This hub joins a drone's propeller to the motor above it. Measure down from the motor's face.

The face is flat to 36 mm in diameter. It has four M2.5 threads on a 19 mm circle and, at the same angles, four 6 mm air windows on a 33 mm circle that cool the windings. The 4 mm shaft stands out by 2.5 mm.

The propeller is glass-filled nylon. Its boss lies from 18.5 to 28.5 mm down. The bore is 7.1 mm with two flats 5.7 mm apart for the first 6.8 mm, then 5.1 mm through, widened to 8.6 mm for the last 1 mm. An M3 screw with a 9 mm washer keeps it on, and a 5 × 1.5 mm O-ring in that recess, above the washer, presses it upward. The nylon must not loosen the screw by creeping.

Worst case: 0.44 N m, 16 N of thrust toward the motor, 6,000 rpm, in rain. Propellers get changed often. We make 1,200 a year.

At 6,000 rpm the hub must run true, so I turn it from 6061-T6 bar and ream a 4.02 mm bore, 4 mm deep, that centres it on the shaft. The thread for the propeller's screw is cut on the lathe too, and milling does the rest.

A flange of 36 × 2.5 mm takes the four screws. Four scallops of 4 mm radius in its rim leave the air windows almost wholly open. A 9 mm stem reaches 18.5 mm down to a shoulder for the propeller, and four webs 2 mm thick brace it against the flange, standing between the screws.

Below the shoulder, a 7 mm drive with flats 5.6 mm apart turns the propeller. Counted as a 5.6 mm tube with a 3 mm bore, it sees 14 MPa in torsion at 0.44 N m.

A 5 mm spigot then passes right through the boss and ends 0.2 mm beyond it. The washer seats on metal, so the nylon can't relax the screw, and only the O-ring presses on the propeller. The M3 thread is 8 mm deep.

The part in CadQuery (millimetres):

```python
"""Propeller hub, drawn upside down: z = 0 is the motor's face, and z grows downward from it."""

import math
import cadquery as cq

CLEAR_25 = 2.8
BELL_PCD = 19
MOTOR_SHAFT = 4
HUB_D, HUB_T, GUSSET_R, GUSSET_END, GUSSET_T = 36, 2.5, 13, 11.5, 2
STEM_D, STEM_L, DRIVE_D, DRIVE_L, DRIVE_FLATS = 9, 18.5, 7, 6.5, 5.6
HUB_CORE_R, HUB_CUTTER_R, SCALLOP_R = 4.7, 3, 4
HUB_THREAD, PILOT_L = 8, 4
BOSS_H = 10
HUB_SPIGOT_D = 5
HUB_L = STEM_L + BOSS_H + 0.2


def post(d, h0, h1):
    """A round hole's cutter on the hub's axis, d across, from height h0 to h1."""
    return cq.Workplane("XY", origin=(0, 0, h0)).circle(d / 2).extrude(h1 - h0)


def hub_profile():
    end = STEM_L + DRIVE_L
    return [(0, 0), (HUB_D / 2, 0), (HUB_D / 2, HUB_T), (GUSSET_R, HUB_T), (STEM_D / 2, GUSSET_END), (STEM_D / 2, STEM_L),
            (DRIVE_D / 2, STEM_L), (DRIVE_D / 2, end - 0.4), (DRIVE_D / 2 - 0.4, end), (HUB_SPIGOT_D / 2, end), (HUB_SPIGOT_D / 2, HUB_L - 0.2), (HUB_SPIGOT_D / 2 - 0.2, HUB_L), (0, HUB_L)]


hub = cq.Workplane("XZ").polyline(hub_profile()).close().revolve(360, (0, 0), (0, 1))

# The core and its four gussets stay; the pockets between them go
base = cq.Workplane("XY", origin=(0, 0, HUB_T))
gussets = (
    base.circle(HUB_CORE_R).extrude(GUSSET_END)
    .union(base.rect(2 * HUB_D, GUSSET_T).extrude(GUSSET_END))
    .union(base.rect(GUSSET_T, 2 * HUB_D).extrude(GUSSET_END))
    .edges("|Z")
    .filter(lambda e: math.hypot(e.Center().x, e.Center().y) < STEM_D)
    .fillet(HUB_CUTTER_R)
)
pockets = base.rect(2 * HUB_D, 2 * HUB_D).extrude(GUSSET_END).cut(gussets)
hub = hub.cut(pockets)

# Bolt holes and rim scallops
hub = hub.cut(cq.Workplane("XY").polarArray(BELL_PCD / 2, 45, 360, 4).circle(CLEAR_25 / 2).extrude(HUB_T))
hub = hub.cut(cq.Workplane("XY").polarArray(HUB_D / 2, 45, 360, 4).circle(SCALLOP_R).extrude(HUB_T))

# Drive flats
flat_y = (DRIVE_FLATS / 2 + 5) / 2
hub = hub.cut(
    cq.Workplane("XY", origin=(0, 0, STEM_L))
    .pushPoints([(0, flat_y), (0, -flat_y)])
    .rect(10, 5 - DRIVE_FLATS / 2)
    .extrude(DRIVE_L)
)

hub = hub.cut(post(MOTOR_SHAFT + 0.02, 0, PILOT_L))
hub = hub.cut(post(3.8, 0, PILOT_L + 0.55))
hub = hub.cut(post(3, HUB_L - HUB_THREAD, HUB_L))  # M3
hub = hub.cut(post(2.5, HUB_L - HUB_THREAD - 2.45, HUB_L))

result = hub
```
